Please design the side plate for the nose of a tracked bomb disposal robot. The nose is a closed box on the front of a welded steel hull. It carries a cross shaft that swings the front tracks, and the worm drive that turns it. Both sides use the same plate, so we need 20 a year.

Measure from the shaft axis, x forward and z up:
- Shaft bush, 66 mm outside with a 104 mm flange, at 0, 0.
- Two cross walls between the sides, 20 mm thick, centred at x = -99 and +99. Both start at z = 64; the rear one ends at z = 207 and the front one at z = 309. They hold the worm at z = 102.
- Hull wall at x = -150, from z = -60 to 384.
- Bent chin sheet: underside at z = -60, front face at x = 96 up to z = 60, outer bend radius 20.
- Lid falling forward at 16° from x = -150, z = 384.

The bush presses with up to 15 kN. Either cross wall pushes with up to 13.5 kN along x. Expect mud and hosing.

The plate has to join a welded steel hull and also hold a shaft and a worm in line. I cut it from 10 mm S355 by laser, weld it in, and only then machine its holes, because welding would pull finished bores out of line.

The 66 mm bore sees 15,000 / (66 × 10) = 23 MPa. Four M6 threads on an 86 mm circle take the bush's flange.

Each cross wall gets a reamed 10 mm dowel hole at the worm's height, midway through the wall's thickness, with an 11 mm screw hole 18 mm above and below. If the dowel takes the whole push, it bears on the plate with 13,500 / (10 × 10) = 135 MPa, well under the steel's yield.

The lower front corner is rounded to 20 mm to follow the chin. The top edge slopes at 16° with the lid and has three M5 threads for it. The front edge ends 5 mm beyond the front wall.

The model, in CadQuery:

```python
"""Nose side. The shaft axis stands at x = 360, y = 118; x runs forward, y up, and z through the plate."""

import math
import cadquery as cq

EDGE = 0.5  # lead-in chamfer
TIGHT = 0.02
CLEAR = {3: 3.4, 4: 4.5, 5: 5.5, 6: 6.6, 8: 9, 10: 11}  # ISO 273 clearance holes
PITCH = {3: 0.5, 4: 0.7, 5: 0.8, 6: 1, 8: 1.25, 10: 1.5, 20: 2.5}  # ISO 261 coarse threads
FOAM_GAP = 3.6
SIDE_T = 10
WALL_T = 6
BOW_X = 204
BEND_R = 14
NOSE_X = BOW_X + WALL_T
CHIN_X = 456
CHIN_Z = 58
HOOD_Z = 502
HOOD_SLOPE = 16
HOOD_SCREWS = (25, 130, 235)
BELT_T = 15
CLEAT_H = 14
WHEEL_R = 89
WHEEL_Z = WHEEL_R + BELT_T + CLEAT_H
FRONT_WHEEL = (360, WHEEL_Z)
TILT_BUSH_D = 66
TILT_BUSH_CIRCLE = 86
WORM_MODULE = 4
WORM_D = 44
WORM_SPAN = 89
WORM_WALL = 20
WORM_TEETH = 40
WORM_RISE = (WORM_TEETH * WORM_MODULE + WORM_D) / 2
TILT_WORM_Z = WHEEL_Z + WORM_RISE
FACE_X = FRONT_WHEEL[0] + WORM_SPAN + WORM_WALL
TILT_WALL_DROP = 38
TILT_WALL_SCREWS = (-18, 18)


def seats(body, points, d):
    """Bored or reamed holes with a lead-in."""
    return body.pushPoints(points).cskHole(d, d + 2 * EDGE, 90)


def tapped(body, plane, points, m, depth):
    """Blind threads, with the core hole three pitches deeper."""
    core, drilled = (m - PITCH[m]) / 2, depth + 3 * PITCH[m]
    cutter = (
        cq.Workplane("XZ")
        .polyline([
            (0, 0),
            (m / 2, 0),
            (m / 2, -depth),
            (core, -depth),
            (core, -drilled),
            (0, -drilled - 0.6 * core),
        ])
        .close()
        .revolve(360, (0, 0, 0), (0, 1, 0))
        .val()
    )
    cutters = cq.Workplane(plane).pushPoints(points).eachpoint(lambda loc: cutter.moved(loc), True)
    return body.cut(cutters)


slope = math.radians(HOOD_SLOPE)
HOOD = cq.Plane(
    origin=(NOSE_X, HOOD_Z, 0),
    xDir=(math.cos(slope), -math.sin(slope), 0),
    normal=(math.sin(slope), math.cos(slope), 0),
)
CHIN = [(NOSE_X, CHIN_Z), (CHIN_X, CHIN_Z), (CHIN_X, TILT_WORM_Z - TILT_WALL_DROP - FOAM_GAP)]
TILT_WALLS = [FRONT_WHEEL[0] + side * (WORM_SPAN + WORM_WALL / 2) for side in (-1, 1)]
TILT_WALL_HOLES = [(x, TILT_WORM_Z + z) for x in TILT_WALLS for z in TILT_WALL_SCREWS]
TILT_DOWELS = [(x, TILT_WORM_Z) for x in TILT_WALLS]


def under_hood(x):
    return HOOD_Z - (x - NOSE_X) * math.tan(math.radians(HOOD_SLOPE))


x, z = FACE_X + 5, CHIN[2][1]
side = (
    cq.Workplane("XY")
    .polyline([*CHIN[:2], (CHIN_X, z - 25), (x, z), (x, under_hood(x)), (NOSE_X, HOOD_Z)])
    .close()
    .extrude(SIDE_T)
    .edges("|Z")
    .edges(cq.selectors.NearestToPointSelector((CHIN_X, CHIN_Z, SIDE_T / 2)))
    .fillet(BEND_R + WALL_T)
)

side = side.copyWorkplane(cq.Workplane("XY", origin=(*FRONT_WHEEL, SIDE_T)))
side = seats(side, [(0, 0)], TILT_BUSH_D)
side = side.polarArray(TILT_BUSH_CIRCLE / 2, 45, 360, 4).hole(6)

side = side.copyWorkplane(cq.Workplane("XY", origin=(0, 0, SIDE_T)))
side = side.pushPoints(TILT_WALL_HOLES).hole(CLEAR[10])
side = seats(side, TILT_DOWELS, 10 + TIGHT)

side = tapped(side, HOOD, [(x, -SIDE_T / 2) for x in HOOD_SCREWS], 5, 10)

result = side
```
